Each upright of a fork truck's inner mast needs a lug at its top, so that the crosshead can be taken off when the mast is stripped. Datum: the upright's top end and its flat outer face, which is 90 mm wide.

The crosshead, 30 mm thick, lies on the upright's top. Its two M10 screws come down 27 mm out from the face, 19 mm either side of the middle. With the mast lowered, a fixed upright and a cylinder barrel stand below, their tops 25 mm under the datum. The cylinder's rod end rises 52.5 mm out.

The lug lifts its upright and overcomes roller drag, about 1 kN in all, and keeps the upright square to the crosshead. Under full load the crosshead bends between its two cylinders, and the upright resists its tilt with up to about 0.6 kN m. The upright is weldable structural steel. Two per truck, 200 a year.

The crosshead's tilt loads the lug most. The crosshead then bears on the upright's inner edge, 40 mm behind the face, and pulls at the screws, 67 mm from that edge: 0.6 kN m over 67 mm is 9 kN, or 10 kN with the lift. That is 5 kN a screw, little for M10, so threads and room set the sizes. I cut a plain block from 20 mm S355 plate by laser and weld it to the upright's face, its top flush with the upright's end, so the crosshead bears on both.

Twenty millimetres gives an M10 screw two diameters of thread, and still passes 5 mm above the fixed upright and barrel when the mast is down. The block reaches 42 mm out. That leaves 10 mm of steel beyond the threads and 10.5 mm to the rod end. It is 70 mm wide on a 90 mm face, so there are 10 mm each side for the weld. A 5 mm fillet must run along the underside too: 10 kN at 27 mm is 270 N m, too much for the 20 mm high sides alone. With the lug's top edge pressed against the face, the lower weld takes 270 N m over 20 mm, or 13.5 kN, which is 55 MPa on its throat of 70 x 3.5 mm. The fixed upright begins 3 mm out from the face, so this fillet passes it with 2 mm to spare.

The two threads are drilled through and tapped, which avoids blind holes and lets chips fall out. The lug is painted with the mast.

CAD program (FreeCAD, mm):

```python
"""Crosshead lug."""

import FreeCAD as App
import Part
from FreeCAD import Vector

RAIL_W = 40
OUTER_X = 230
INNER_X = OUTER_X - RAIL_W - 3
LUG_T = 20
CROSSHEAD_SCREW_X, CROSSHEAD_SCREW_Y = 214, 19
SIDES = (1, -1)


def block(x, y, z):
    """A box between two values on each axis."""
    return Part.makeBox(x[1] - x[0], y[1] - y[0], z[1] - z[0], Vector(x[0], y[0], z[0]))


def bore(shape, diameter, depth, places):
    """Holes that go in against each place's z axis."""
    for x, y, z in places:
        shape = shape.cut(Part.makeCylinder(diameter / 2, depth, Vector(x, y, z - depth)))
    return shape


lug = block((0, OUTER_X - INNER_X - 1), (-35, 35), (-LUG_T, 0))
lug = bore(lug, 10, LUG_T, [(CROSSHEAD_SCREW_X - INNER_X, s * CROSSHEAD_SCREW_Y, 0) for s in SIDES])

result = lug
Part.show(result)
```
